A heated manifold block is clamped onto its nozzles by a cool plate above it. One of these parts stands over each nozzle and carries the clamping force across the gap.

- The gap from block to clamp plate is 9 mm; the height is adjusted at fitting to leave about 0.10 mm cold.
- The block offers one M4 thread on the nozzle's axis, 5.1 mm deep.
- Force when hot: 15 kN, straight along the axis.
- The clamp plate should see no more than 200 MPa.
- Block at 250 °C, plate at 50 °C; no more than 40 W may pass through each part.
- Nothing but the part itself may touch the clamp plate.
- 800 are needed a year.

Force and heat take the same road here, so the material has to be strong and conduct badly. Titanium grade 5 does both: at about 7 W/mK this pad passes some 26 W at 200 K, where tool steel would pass over 90.

It is a plain ring turned from bar, 16 mm across and 9 high, with both faces ground so that the height can be set to the cold gap.

An M4 x 8 socket screw holds it. The head sits in an 8 mm recess on a 4 mm floor, which puts its top 1 mm below the pad's face and leaves 4 mm of screw in the block. The recess also narrows the path for heat.

With a 0.8 mm chamfer the upper face still has 113 mm2, so 15 kN gives 133 MPa on the clamp plate.

The model, in CadQuery:

```python
"""Pressure pad."""

import cadquery as cq

PAD_D, PAD_H, PAD_EDGE, PAD_RECESS, PAD_FLOOR = 16, 9, 0.8, 8, 4  # the height is ground to the cold gap in the mould
M4_CLEAR = 4.5

result = (
    cq.Workplane("XY")
    .circle(PAD_D / 2)
    .extrude(PAD_H)
    .faces(">Z")
    .edges()
    .chamfer(PAD_EDGE)
    .faces(">Z")
    .workplane()
    .cboreHole(M4_CLEAR, PAD_RECESS, PAD_H - PAD_FLOOR)
)
```
